Lower half of the mount that carries a toy drone's tilting camera and its Wi-Fi board. Datum: middle of the tilt axis, y to the rear, z up; the upper half meets it at z = 0.

The camera has 4 mm trunnions out to x = ±12.4, with a 4 x 1 mm O-ring on each at ±10.8 that must hold the angle. Lugs of 3.2 mm radius, at x = 8.5 to 9.85, turn in the upper half and need something to stop on at level and at 60 degrees. The upper half's box is 27.2 mm wide, from y = 9.3 to 38. It has 1.1 mm holes at (±14.3, 12.4), and 1.6 mm through holes at (±11.2, 6.8) and, for screws up into the drone's belly, at (±11.8, 27). The board, 23.2 mm wide from y = 10.6 to 36.7 and notched to 2.05 mm radius round the belly screws, has its underside at z = 0, a socket hanging 2 mm below, and makes about 1 W. A 9.5 mm ribbon runs forward from the socket. 100,000 a year.

Parting the mount through the tilt axis leaves open half beds, so the camera is laid in, and an ABS tray moulds without slides.

The trunnion beds are 4.3 mm across. At the rings they widen to 5.6 mm, which leaves 0.8 mm for a 1 mm cord, and that squeeze gives the friction. The narrower bed beside it also makes the stops: the lugs' 3.2 mm radius lands on the tray's flat top on either side of the 4.3 mm groove.

The box is 3.6 mm deep: 2 mm for the socket, 0.55 mm of air and a 1.05 mm floor. Four small posts carry the board, six slots of 1.5 x 14 mm let its heat out, and a notch 10.2 mm wide in the front wall passes the ribbon.

The screws at the box's flanks and at the board's edges sit in wells from below, with 1.1 mm under their heads. The two near the cheeks come from above and bite in the tray.

The part in CadQuery (millimetres):

```python
"""Camera tray."""

import math
import cadquery as cq

FLAT_WALL = 1.05
DRAFT = 1
GATE_ROOM = 0.6  # in front of a gate's vestige
PILOT = 1.1
CLEAR = 1.6
COUNTERBORE = 2.9
SEAT = 1.1
TRUNNION_D = 4
TRUNNION_END = 12.4
RING_X = 10.8
RING_SEAT = 2.8
TRAY_BED_R = TRUNNION_D / 2 + 0.15
CHEEK_R, CHEEK_IN, CHEEK_OUT, CHEEK_LINE = 5, 8.75, 14, 11.2
BOX_W = 27.2
BOX_FRONT = 9.3
BOX_REAR = 38
BOX_BOTTOM = -3.6
CHEEK_SCREW = (11.2, 6.8)
LUG_SCREW = (14.3, 12.4)
LUG_D = 5.1
MOUNT_SCREW = (11.8, 27)
SLOTS, SLOT_W, SLOT_Y = 6, 1.5, (21.5, 35.5)  # cool the Wi-Fi board
WIFI_RESTS = ((9.8, 16.5), (9.8, 35))
FLEX_W = 10.2  # way for an 18-pole flat cable of 0.5 pitch, which is 9.5 wide


def slope(degrees):
    return math.tan(math.radians(degrees))


def both(x, y):
    return (x, y), (-x, y)


def post(d, z0, z1, draft=DRAFT, points=((0, 0),), plane="XY"):
    """A round boss or hole, d across at z0, that narrows toward z1."""
    start, way = cq.Vector(0, 0, z0), cq.Vector(0, 0, z1 - z0)
    high = abs(z1 - z0)
    if draft:
        solid = cq.Solid.makeCone(d / 2, d / 2 - high * slope(draft), high, start, way)
    else:
        solid = cq.Solid.makeCylinder(d / 2, high, start, way)
    return cq.Workplane(plane).pushPoints(points).eachpoint(solid, useLocalCoordinates=True)


def pilot(z0, z1, points):
    """The hole of a tapping screw that enters at z0."""
    return post(PILOT + 0.04, z0, z1, draft=0.6, points=points)


def block(x0, x1, y0, y1, z0, z1, r=0.0, draft=DRAFT):
    """A rib, pad or pocket with corner radius r that narrows from z0 toward z1."""
    body = (
        cq.Workplane("XY", origin=((x0 + x1) / 2, (y0 + y1) / 2, z0))
        .rect(x1 - x0, y1 - y0)
        .extrude(z1 - z0, taper=draft)
    )
    if r:
        body = body.edges().filter(lambda e: abs(e.tangentAt(0).z) > 0.1).fillet(r)
    return body


def camera_housing(top, arm_top, bearing_r):
    """The half of the camera's mount on one side of the tilt axis: box and lugs as far as z = top, arms as far as arm_top, and round cheeks of radius CHEEK_R."""
    side = math.copysign(1, top)
    cheek = (
        cq.Workplane("XY")
        .polyline([
            (CHEEK_IN, 0),
            (CHEEK_IN + 0.1, CHEEK_R),
            (CHEEK_LINE - 0.3, CHEEK_R),
            (CHEEK_LINE, CHEEK_R - 0.25),
            (CHEEK_LINE + 0.3, CHEEK_R),
            (CHEEK_OUT - 0.1, CHEEK_R),
            (CHEEK_OUT, 0),
        ])
        .close()
        .revolve(360, (0, 0, 0), (1, 0, 0))
        .edges("%CIRCLE").edges(">X").fillet(2.2)
        .intersect(cq.Workplane("XY").rect(4 * CHEEK_OUT, 4 * CHEEK_R).extrude(side * 2 * CHEEK_R))
        .union(block(CHEEK_IN + 0.1, BOX_W / 2 - 0.1, 2, BOX_FRONT + 0.6, 0, arm_top, r=0.6))
        .union(post(LUG_D, 0, top, draft=0.6, points=[LUG_SCREW]))
        .cut(post(TRUNNION_D + 0.3, CHEEK_IN - 1, TRUNNION_END + GATE_ROOM, draft=0, plane="YZ"))
        .cut(post(2 * bearing_r, CHEEK_IN - 1, RING_X - 0.75, draft=0, plane="YZ"))
        .cut(post(2 * RING_SEAT, RING_X - 0.75, RING_X + 0.75, draft=0, plane="YZ"))
        .mirror("YZ", union=True)
    )
    return (
        block(-BOX_W / 2, BOX_W / 2, BOX_FRONT, BOX_REAR, 0, top, r=1.6)
        .cut(block(-BOX_W / 2 + FLAT_WALL, BOX_W / 2 - FLAT_WALL, BOX_FRONT + FLAT_WALL, BOX_REAR - FLAT_WALL, 0, top - side * FLAT_WALL, r=0.7))
        .union(cheek)
    )


floor = BOX_BOTTOM + FLAT_WALL
rests = [p for rest in WIFI_RESTS for p in both(*rest)]
screws = [*both(*MOUNT_SCREW), *both(*LUG_SCREW)]
slot = block(-SLOT_W / 2, SLOT_W / 2, *SLOT_Y, BOX_BOTTOM, floor, r=0.6)

tray = (
    camera_housing(BOX_BOTTOM, BOX_BOTTOM, TRAY_BED_R)
    .union(post(LUG_D, 0, BOX_BOTTOM, draft=0, points=both(*MOUNT_SCREW)))
    .union(post(1.5, floor, 0, points=rests))
    .cut(post(CLEAR, 0, -SEAT, draft=0, points=screws))
    .cut(post(COUNTERBORE, -SEAT, BOX_BOTTOM, draft=-0.5, points=screws))
    .cut(pilot(0, BOX_BOTTOM, both(*CHEEK_SCREW)))
    .cut(block(-FLEX_W / 2, FLEX_W / 2, BOX_FRONT - 1, BOX_FRONT + 2, 0, -2))
    .cut(cq.Workplane("XY").rarray(2 * SLOT_W, 1, SLOTS, 1).eachpoint(slot.val(), useLocalCoordinates=True))
)

result = tray
```
